This is the non-turning ring of a helicopter's swashplate. It passes the push of three servos to the turning ring through one bearing, and tilts up to 10° each way.

Origin at the tilt centre, z up. The bearing is 50 × 65 × 7; its outer ring sits in your part from z −20 to −13, and must be held both ways. Three servo rods end in balls at radius 72, z 0, at 60°, 180° and 300°. A fourth rod, which stops the ring turning, has its ball at radius 72, 0°, z −18. Each ball is 10 wide, on a radial M4 screw, and its rod end must be free to lean. Inside, screw heads on the turning ring sweep out to radius 55 above z −7.

A servo at stall pushes 214 N. One per machine, 150 a year, outdoors.

The bearing lies low and the servo balls lie level with the tilt centre, where tilting moves them almost straight up and down. So the part is a flat star, 10 thick, with an upright at the end of each servo arm.

The uprights start at radius 59, 4 mm clear of the turning screw heads. Their ball faces are at radius 67. Below each ball the arm stands back another 3 mm, so the rod end can lean. That leaves 5 × 12 as the weakest section: 214 N × 10.5 mm / 50 mm³, plus the direct load, is about 49 MPa. Milled 7075-T6 keeps that low against its fatigue strength.

The bearing presses into a 65 mm seat over a 3 mm lip. Two M4 screws with large washers overlap its outer ring from above and keep it from pulling out. The anti-turn arm needs no upright, as its ball sits at the star's own level.

The part in build123d (millimetres):

```python
"""Swash lower ring."""

import math
from build123d import *

PRESS = 0.03
SWASH_R = 72
SHANK_ROOM = 3  # below a ball, its arm stands back for the rod end to lean
KEEPERS = [(36.7, 0), (-36.7, 0)]
SERVO_ANGLES = (60, 180, 300)
BALL_HALF = 5
TOP = Plane.XY
END = Plane.YZ
ADD = Mode.ADD
CUT = Mode.SUBTRACT


def outline(points, r=0):
    """A polygon with its corners rounded by r, or by a point's third number."""
    face = Face(Wire.make_polygon([p[:2] for p in points]))
    for u, v, radius in [(*p, r)[:3] for p in points]:
        if radius:
            face = face.fillet_2d(radius, [face.vertices().sort_by_distance((u, v, 0))[0]])
    return face


def rect(u0, u1, v0, v1, r=0):
    return outline([(u0, v0), (u1, v0), (u1, v1), (u0, v1)], r)


def slab(sketch, start, end, on=TOP, mode=ADD):
    """Extrudes a sketch between two levels of a plane."""
    return extrude(on.offset(start) * sketch, amount=end - start, dir=on.z_dir, mode=mode)


def bosses(centres, d, start, end, on=TOP, mode=ADD):
    add([Solid.make_cylinder(d / 2, end - start, Plane(on.from_local_coords((u, v, start)), on.x_dir, on.z_dir)) for u, v in centres], mode=mode)


def holes(centres, d, start, end, on=TOP):
    bosses(centres, d, start, end, on, CUT)


with BuildPart() as plate:
    with BuildSketch(TOP.offset(-23)) as star:
        Circle(37)
        with PolarLocations((SWASH_R - BALL_HALF) / 2, 3, SERVO_ANGLES[0]):
            Rectangle(SWASH_R - BALL_HALF, 12)
        add(rect(0, SWASH_R - BALL_HALF, -6, 6))
        fillet([v for v in star.vertices() if math.hypot(v.X, v.Y) < 38 and abs(v.Y) > 1], 6)
    extrude(amount=10)
    for angle in SERVO_ANGLES:
        slab(rect(SWASH_R - 13, SWASH_R - BALL_HALF, -6, 6), -13, 5, TOP.rotated((0, 0, angle)))
        slab(rect(SWASH_R - BALL_HALF - SHANK_ROOM, SWASH_R, -7, 7), -23, -BALL_HALF, TOP.rotated((0, 0, angle)), CUT)
        holes([(0, 0)], 4, SWASH_R - 13, SWASH_R, Plane(Rot(0, 0, angle) * END.location))
    holes([(0, 0)], 65 - PRESS, -20, -13)
    holes(KEEPERS, 4, -23, -13)
    holes([(0, 0)], 60, -23, -13)
    holes([(0, -18)], 4, SWASH_R - 15, SWASH_R, END)

result = plate.part
```
